One of two opposite tall walls of a small charcoal grill's funnel; 2,000 a year. Heights are from the funnel's bottom plane.

- Inner face 49 mm from the grill's middle at height 0, and 123 mm at height 150.
- Corner lines 98 mm apart at the bottom, 260 mm apart 167.3 mm up the slope. The side walls' flanges lie inside, with 4.5 mm holes 10 mm in from each line and 37.9, 102.9 and 167.9 mm up it.
- A sliding blade passes below, its top at 1.5 mm. Two lugs on it, reaching up to height 5 mm, must strike this wall.
- A carrying bracket has holes 60 mm apart, 115 mm up the slope; it bears 27 N upward, 40 mm out.
- The grate's rods, 236 mm over the outer ones, lie at height 150 and must be stopped sideways. Turned a quarter turn, they rest across this wall, at least 20 mm higher, and must not slide along it.
- Up to 400 °C, outdoors.

The wall has to carry a handle and hold the grate in two positions. I make it from 1 mm DC01, laser cut, folded and coated with stove paint. Half that thickness would be eight times as flexible under the bracket's 27 N.

At height 150 the sheet bends upright into a 27 mm band. The band stops the lower grate sideways, and its top edge is the upper grate's rest. I fold that edge outward in a 4 mm hem, which stiffens it and gives the rods and hands a round edge. At each end an ear, 7 mm wide, stands 6 mm above the hem. The ears are 245 mm apart, so rods measuring 236 mm over the outer ones drop in with 4.5 mm a side. Narrow slots separate hem and ears so that the hem can fold.

The lower edge ends 2.2 mm up: 0.7 mm above the blade, yet in the lugs' way. All eight screw holes are 4.5 mm.

The part in CadQuery (millimetres):

```python
"""Front wall. Tall wall: z = 0 is its inner face, and y runs up the slope from the bowl's bottom."""

from math import atan, cos, degrees, radians, tan
import cadquery as cq

SHEET = 0.5  # side walls and tray
HEAVY = 1  # tall walls, feet and slider, which bear the handles, the weight and the hand
CORNER_R = 2
M4_CLEAR = 4.5
LEG_H = 16
SLIDE_Z = SHEET + LEG_H - HEAVY  # the sliding blade's underside, above the table
BOTTOM, MOUTH_X, MOUTH_Y, RIM_Z = 98, 246, 260, 165
BAND, EAR_W, EAR_H = 27, 7, 6
HEM, HEM_R, HEM_RELIEF = 4, 0.5, 1
LAP = 20
CORNER_PITCH, CORNER_SHIFT = 65, 10
BLADE_PLAY = 0.7  # over the blade; a feeler sets it as the front wall is screwed on
BOTTOM_Z = SLIDE_Z - SHEET
DEPTH = RIM_Z - BOTTOM_Z
TALL_LEAN = degrees(atan((MOUTH_X - BOTTOM) / 2 / DEPTH))
TALL_SLANT = DEPTH / cos(radians(TALL_LEAN))
SLOT_UP = (SHEET + HEAVY + BLADE_PLAY) / cos(radians(TALL_LEAN)) + HEAVY * tan(radians(TALL_LEAN))  # the tall walls end above the blade
TALL_TOP = MOUTH_Y - HEAVY
TALL_BOTTOM = BOTTOM - HEAVY + (MOUTH_Y - BOTTOM) * SLOT_UP / TALL_SLANT
BRACKET_PITCH = 60
BRACKET_UP = 115


def setback(angle, t=SHEET, radius=None):
    """From the start of a bend to the sharp corner of the sheet's underside."""
    return ((radius or t) + t * (angle > 0)) * tan(radians(abs(angle) / 2))


def bend_axis(angle, t, radius=None):
    """Height of a bend's axis over the underside; the inside radius is one thickness unless given."""
    return (radius or t) + t if angle > 0 else -(radius or t)


def bent(edge, angle, t, radius=None):
    """Where the sheet goes on after a bend along the edge's x axis; a positive angle folds up."""
    height = bend_axis(angle, t, radius)
    return edge * cq.Location((0, 0, height)) * cq.Location((0, 0, 0), (1, 0, 0), angle) * cq.Location((0, 0, -height))


def flange(edge, width, angle, length, corner=CORNER_R, t=SHEET, radius=None):
    """Makes a bend and the flat after it, and gives them with the flat's place."""
    height = bend_axis(angle, t, radius)
    bend = (
        cq.Workplane("XZ")
        .moveTo(0, t / 2)
        .rect(width, t)
        .revolve(abs(angle), (0, height), (angle, height))
    )
    flat = cq.Workplane("XY").box(width, length, t, centered=(True, False, False))
    if corner:
        flat = flat.edges("|Z and >Y").fillet(corner)
    place = bent(edge, angle, t, radius)
    leaf = cq.Workplane(obj=bend.val().moved(edge)).union(cq.Workplane(obj=flat.val().moved(place)))
    return leaf, place


def corner_edge(mouth, slant, side):
    """The middle of a wall's sloping edge, with y pointing out of the wall."""
    turn = -side * (90 + degrees(atan((mouth - BOTTOM) / 2 / slant)))
    return cq.Location((side * (BOTTOM + mouth) / 4, slant / 2, 0)) * cq.Location((0, 0, 0), (0, 0, 1), turn)


def corner_holes(edge, side, y):
    return [
        (edge * cq.Location((-side * (CORNER_SHIFT + i * CORNER_PITCH), y, 0))).toTuple()[0]
        for i in (-1, 0, 1)
    ]


def pair(pitch, y=0):
    return [(-pitch / 2, y), (pitch / 2, y)]


TALL_HOLES = [hole for side in (-1, 1) for hole in corner_holes(corner_edge(MOUTH_Y, TALL_SLANT, side), side, -LAP / 2)]

top = TALL_SLANT - setback(-TALL_LEAN, HEAVY)
wall = (
    cq.Workplane("XY")
    .polyline([
        (-TALL_BOTTOM / 2, SLOT_UP),
        (TALL_BOTTOM / 2, SLOT_UP),
        (TALL_TOP / 2, top),
        (-TALL_TOP / 2, top),
    ])
    .close()
    .pushPoints(TALL_HOLES + pair(BRACKET_PITCH, BRACKET_UP))
    .circle(M4_CLEAR / 2)
    .extrude(HEAVY)
)

band = BAND - HEM_R - HEAVY
leaf, place = flange(cq.Location((0, top, 0)), TALL_TOP, -TALL_LEAN, band, corner=0, t=HEAVY)
rim = place * cq.Location((0, band, 0))

ears = (
    cq.Workplane(cq.Plane(rim))
    .pushPoints(pair(TALL_TOP - EAR_W))
    .slot2D(2 * (EAR_H + HEM_R + HEAVY), EAR_W, 90)
    .extrude(HEAVY)
)
reliefs = (
    cq.Workplane(cq.Plane(rim))
    .pushPoints(pair(TALL_TOP - 2 * EAR_W - HEM_RELIEF))
    .slot2D(3 * HEM_RELIEF, HEM_RELIEF, 90)
    .extrude(HEAVY)
)
hem, _ = flange(rim, TALL_TOP - 2 * (EAR_W + HEM_RELIEF), 180, HEM, t=HEAVY, radius=HEM_R)

result = wall.union(leaf).union(ears).cut(reliefs).union(hem)
```
